- Lets the light of one LED out through the underside of a toy quadcopter's arm, and closes the hole.
- Datum: the seat inside the arm, z up, x along the arm.
- Below: two screw bosses, 2.8 mm across, at x ±10.5, with faces at z 0. The arm's skin has a round-ended opening 13.9 × 5.9 mm; its outer face is about 5.4 mm below the seat.
- Above: an LED board 25.2 × 5.6 × 0.8 mm, lamp facing down. It shares the two 1.4 × 5 mm screws and has a 1.3 mm hole at x 7.3 to set it the right way round.
- A thumb may press on it from outside with 20 N. Grass, dust, drops.
- 400,000 a year.

Clear polystyrene is cheap and moulds with a bright surface, which suits 400,000 small windows a year. It is brittle, so the cover is held at both ends, and I expect only about 15 MPa under the thumb, still to be tested.

The part is a cup hanging from a flange. The cup is 14 × 6 mm at the flange and 5.6 mm deep, so at mid-length it ends about 0.2 mm proud of the skin. Its 3° taper leaves about 0.2 mm round it where it passes the opening, and lets it drop in easily. Walls and flange are 0.8 mm.

The flange is 25.2 × 7.4 mm with a clearance hole over each boss, so one pair of screws clamps cover and board together. With 1.6 mm of stack, 3.4 mm of screw is left for the boss. A tapered peg at x 7.3 enters the board's hole, so the board can't go on the cover end for end. But for the peg, the cover is the same at both ends and fits the arm either way round, and the board would turn with it. The fitter must therefore put it in with the peg toward the rotor, and look for that before the board goes on.

The model, in FreeCAD:

```python
"""Light cover."""

import FreeCAD as App
import Part
from FreeCAD import Vector
from math import radians, tan

CLEAR_D = 1.6
LAMP_L = 14
LAMP_W = 6
LAMP_DEPTH = 5.6
LAMP_DRAFT = 3
LAMP_EDGE_R = 1.4
LAMP_WALL, LAMP_FLANGE_W, LAMP_END, LAMP_PEG_X, LAMP_PEG_D = 0.8, 7.4, 2.1, 7.3, 1.3
LAMP_SCREWS = [(-10.5, 0), (10.5, 0)]
LED_BOARD_T = 0.8


def post(d, x, z0, z1, draft):
    """A round post, d across at z0, that widens by its draft toward z1."""
    h = abs(z1 - z0)
    return Part.makeCone(d / 2, d / 2 + h * tan(radians(draft)), h,
                         Vector(x, 0, z0), Vector(0, 0, z1 - z0))


LAMP_FLANGE_L = 2 * (LAMP_SCREWS[1][0] + LAMP_END)


def slot(length, width, z=0):
    """A slot outline along x, centred on the z axis."""
    r = width / 2
    x = length / 2 - r
    return Part.Wire([
        Part.LineSegment(Vector(-x, -r, z), Vector(x, -r, z)).toShape(),
        Part.Arc(Vector(x, -r, z), Vector(x + r, 0, z), Vector(x, r, z)).toShape(),
        Part.LineSegment(Vector(x, r, z), Vector(-x, r, z)).toShape(),
        Part.Arc(Vector(-x, r, z), Vector(-x - r, 0, z), Vector(-x, -r, z)).toShape(),
    ])


def lamp_cup(inset):
    length, width = LAMP_L - 2 * inset, LAMP_W - 2 * inset
    depth = LAMP_DEPTH - inset
    shrink = 2 * depth * tan(radians(LAMP_DRAFT))
    cup = Part.makeLoft(
        [slot(length - shrink, width - shrink, -depth), slot(length, width)], True, True)
    floor_edges = [e for e in cup.Edges if e.CenterOfMass.z < -depth + 0.01]
    return cup.makeFillet(LAMP_EDGE_R - inset, floor_edges)


def make_light_cover():
    flange = Part.makeBox(LAMP_FLANGE_L, LAMP_FLANGE_W, LAMP_WALL,
                          Vector(-LAMP_FLANGE_L / 2, -LAMP_FLANGE_W / 2, 0))
    corners = [e for e in flange.Edges if abs(e.CenterOfMass.z - LAMP_WALL / 2) < 0.01]
    flange = flange.makeFillet(LAMP_END, corners)
    opening = Part.Face(slot(LAMP_L - 2 * LAMP_WALL, LAMP_W - 2 * LAMP_WALL))
    flange = flange.cut(opening.extrude(Vector(0, 0, LAMP_WALL)))
    for x, y in LAMP_SCREWS:
        flange = flange.cut(Part.makeCylinder(CLEAR_D / 2, LAMP_WALL, Vector(x, y, 0)))

    cover = lamp_cup(0).fuse(flange)
    cover = cover.cut(lamp_cup(LAMP_WALL))
    peg = post(LAMP_PEG_D - 0.35, LAMP_PEG_X, LAMP_WALL + LED_BOARD_T + 0.5, LAMP_WALL, 5)
    return cover.fuse(peg).removeSplitter()


result = make_light_cover()
Part.show(result)
```
